This is the fixed core of a robot's shoulder motor; the rotor turns round it. Heights count from its foot.

1. The foot stands on a base disc and centres in its 110 mm bore. Six M8 and six M10 screws come from below on a 132 mm circle. The M8 only hold the disc; the M10 come up through table and disc, and hold the robot.
2. A crossed roller bearing, bore 180, width 25, has its lower face at 42. Its clamp ring, below, has a 156 mm bore and sixteen M6 on 168.
3. A ring with a 156.15 mm bore turns round the lowest 17 mm.
4. The stator, bore 110, stands from 102 to 242 and gives 200 N m. Its lead comes out at 86.
5. A signal board stands on the top, at 306, with four M3 on 60.
6. Inside, a connector plate of 99 mm has its upper face at 12, with four M4 on 90. Its wiring needs an 82 mm room up to 97. Above that, a cable bundle in a 36 mm rubber insert runs to the top.
7. Tilting load at the bearing: 1,065 N m.
8. Two a year.

Everything here is round and stacked on one axis, so the housing is turned from 200 mm bar in 6061-T6 and then drilled.

- The largest diameter, 196, is a shoulder above the 180 mm bearing seat. The seat starts at 42.5, half a millimetre above the bearing's lower face, so the clamp ring presses on the bearing alone.
- Below the seat, 155.95 mm guides both the clamp ring and the turning ring.
- The tilt leaves through the foot. Each M10 sees about 4 × 1,065/(6 × 0.132) = 5.4 kN, so its thread is 20 mm deep, twice its diameter.
- The stator's column is 109.9 mm, which leaves a thin gap for adhesive.
- The bore steps from 100 to 82 to 36 mm. The first step is the connector plate's seat.
- A 12 mm side hole lets the stator's lead out.
- One M8 and one M3 hole stand 5° off, so that disc and board fit one way only.

The model, in CadQuery:

```python
"""Shoulder housing."""

import math
import cadquery as cq

PITCH = {3: 0.5, 4: 0.7, 5: 0.8, 6: 1, 8: 1.25, 10: 1.5}
TAP_DRILL = {3: 2.5, 4: 3.3, 5: 4.2, 6: 5, 8: 6.8, 10: 8.5}
THREAD_DEPTH = {3: 8, 4: 12, 5: 13, 6: 14, 8: 15, 10: 20}
PILOT_PLAY = 0.05
BOND_GAP = 0.1
CLAMP_GAP = 0.5
SEAT_PLAY = 0.02
LEAD_IN, EDGE = 0.5, 1
ODD_HOLE = 5  # one hole of a keyed circle stands so many degrees off, so that its pieces go together one way only
PLATE_Z = 326
BEARING, BEARING_Z = (180, 240, 25), 42
SHOULDER_D, SHOULDER_H = 196, 6
CLAMP_SCREW, INNER_PCD, INNER_LENGTH, INNER_RING_H = 6, 168, 30, 18
STAND_D, STAND_PILOT, NECK_D, COLUMN_D, LEAD_Z = 156, 110, 118, 110, 86
CORE = (102, 242)
CLAMP_SCREWS = 16
MOTOR_BORE = 36
PILOT_H = 2.5
LEAD_HOLE_D, LEAD_ANGLE = 12, 60  # potted round the winding's lead
COLUMN_TOP_D = 72
COLUMN_STEP = 266
COLUMN_DROP = 20
BOARD_PCD = 60
BOARD_SCREWS = 4
BASE_PCD, BASE_SCREWS, BASE_START, TABLE_START = 132, 6, 15, 45  # six M10 come up through the table
WELL_D, WELL_H, CABLE_ROOM_D, CABLE_ROOM_H = 100, 12, 82, 97
PANEL_PCD = 90
PANEL_SCREWS = 4
PANEL_START = 75


def polar(r, angle):
    return r * math.cos(math.radians(angle)), r * math.sin(math.radians(angle))


def bolt_circle(pcd, count, start=0):
    return [polar(pcd / 2, start + 360 * k / count) for k in range(count)]


def keyed_circle(pcd, count, start=0):
    return [polar(pcd / 2, start + 360 * k / count + ODD_HOLE * (k == count - 1)) for k in range(count)]


BOARD_SPOTS, BASE_SPOTS = keyed_circle(BOARD_PCD, BOARD_SCREWS), keyed_circle(BASE_PCD, BASE_SCREWS, BASE_START)


def broken(profile):
    """A closed (r, z) profile, with a chamfer at each corner that is given as (r, z, chamfer)."""
    points = []
    for k, (r, z, *size) in enumerate(profile):
        for other in (profile[k - 1], profile[(k + 1) % len(profile)]) if size else ():
            share = size[0] / math.dist((r, z), other[:2])
            points.append((r + (other[0] - r) * share, z + (other[1] - z) * share))
        points += [] if size else [(r, z)]
    return points


def turned(points):
    """A round piece from its half section."""
    return cq.Workplane("XZ").polyline(points).close().revolve(360, (0, 0, 0), (0, 1, 0))


def tap(z, spots, size, depth=None, way=1):
    """Blind threads, drilled three pitches deeper; way is 1 for upwards from z, -1 for downwards."""
    depth = depth or THREAD_DEPTH[size]
    drill, drilled = TAP_DRILL[size], depth + 3 * PITCH[size]
    hole = turned([
        (0, 0), (size / 2, 0), (size / 2, way * depth), (drill / 2, way * depth),
        (drill / 2, way * drilled), (0, way * (drilled + 0.3 * drill)),
    ]).val()
    return cq.Workplane("XY", origin=(0, 0, z)).pushPoints(spots).eachpoint(lambda loc: hole.moved(loc), True)


bearing_top = BEARING_Z + BEARING[2]
column_top = PLATE_Z - COLUMN_DROP
inner_thread = INNER_LENGTH - INNER_RING_H + 1.5 * PITCH[CLAMP_SCREW]

pilot, step = (STAND_PILOT - PILOT_PLAY) / 2, BEARING_Z + CLAMP_GAP
stand, column, collar_top = (STAND_D - PILOT_PLAY) / 2, (COLUMN_D - BOND_GAP) / 2, bearing_top + SHOULDER_H
race = (BEARING[0] - SEAT_PLAY) / 2
housing_profile = [
    (pilot, -PILOT_H, LEAD_IN), (pilot, 0), (stand, 0, LEAD_IN), (stand, step), (race, step, LEAD_IN),
    (race, bearing_top), (SHOULDER_D / 2, bearing_top), (SHOULDER_D / 2, collar_top, LEAD_IN),
    (NECK_D / 2, collar_top), (NECK_D / 2, CORE[0]), (column, CORE[0]),
    (column, COLUMN_STEP, EDGE), (COLUMN_TOP_D / 2, COLUMN_STEP), (COLUMN_TOP_D / 2, column_top, EDGE),
    (MOTOR_BORE / 2, column_top, EDGE), (MOTOR_BORE / 2, CABLE_ROOM_H, EDGE), (CABLE_ROOM_D / 2, CABLE_ROOM_H),
    (CABLE_ROOM_D / 2, WELL_H, LEAD_IN), (WELL_D / 2, WELL_H), (WELL_D / 2, -PILOT_H, LEAD_IN),
]

lead_hole = (
    cq.Workplane(cq.Plane(
        origin=(*polar(NECK_D / 2, LEAD_ANGLE), LEAD_Z),
        xDir=(0, 0, 1),
        normal=(*polar(1, LEAD_ANGLE), 0),
    ))
    .circle(LEAD_HOLE_D / 2)
    .extrude(-NECK_D / 2)
)

housing = (
    turned(broken(housing_profile))
    .cut(tap(step, bolt_circle(INNER_PCD, CLAMP_SCREWS, 180 / CLAMP_SCREWS), CLAMP_SCREW, inner_thread))
    .cut(tap(column_top, BOARD_SPOTS, 3, way=-1))
    .cut(lead_hole)
    .cut(tap(0, BASE_SPOTS, 8))
    .cut(tap(0, bolt_circle(BASE_PCD, BASE_SCREWS, TABLE_START), 10))
    .cut(tap(WELL_H, bolt_circle(PANEL_PCD, PANEL_SCREWS, PANEL_START), 4))
)

result = housing
```
